- Gives a painted steel machine frame a bare, durable place to connect protective earth straps.
- It sits on the flat side of a steel box tube: 152.4 mm wide with a 4 mm wall.
- It takes up to two M6 ring terminals, each 12 mm wide, under toothed washers 11 mm across. Straps may leave in different directions.
- Screws are M6 × 10; terminal and washer take up 1.7 mm. The screws must not reach the tube.
- Loads: tightening torque and the pull of a 6 or 10 mm² strap.
- Workshop air, dry. 36 a year.

The contact must stay metal to metal, and the thread must outlast repeated tightening. A thread in the tube's 4 mm wall would be short, so I weld on a separate block of S235, which joins the tube without trouble.

It is cut by laser from 9.53 mm plate, 60 × 36 mm with 5 mm corners. An M6 × 10 screw enters 8.3 mm, more than one diameter of thread, and ends 1.2 mm before the tube.

Two M6 threads stand 24 mm apart. With terminals 12 mm wide, that leaves 12 mm between them, so each can be turned its own way and tightened alone. Each thread's middle is 18 mm from the nearest end and from both long sides. The terminal's ring covers 6 mm of that, and the other 12 mm keeps the weld away from the contact faces.

The front face is masked when the frame is painted, and stays bare for the terminals.

CAD program (FreeCAD, mm):

```python
"""Earth pad."""

import FreeCAD as App
import Part
from FreeCAD import Vector

EARTH_PAD = (60, 36, 9.53)
EARTH_PAD_HOLES = 24


def grid(dx, dy, x=0, y=0):
    """The corners of a rectangle; its two ends if a side is 0."""
    return sorted({(x + i * dx / 2, y + j * dy / 2) for i in (-1, 1) for j in (-1, 1)})


def make_earth_pad():
    length, width, height = EARTH_PAD
    pad = Part.makeBox(length, width, height, Vector(-length / 2, -width / 2, 0))
    corners = [e for e in pad.Edges if abs(e.CenterOfMass.z - height / 2) < 1e-6]
    pad = pad.makeFillet(5, corners)
    holes = [
        Part.makeCylinder(6 / 2, height + 2, Vector(x, y, -1))
        for x, y in grid(EARTH_PAD_HOLES, 0)
    ]
    return pad.cut(holes)


result = make_earth_pad()
Part.show(result)
```
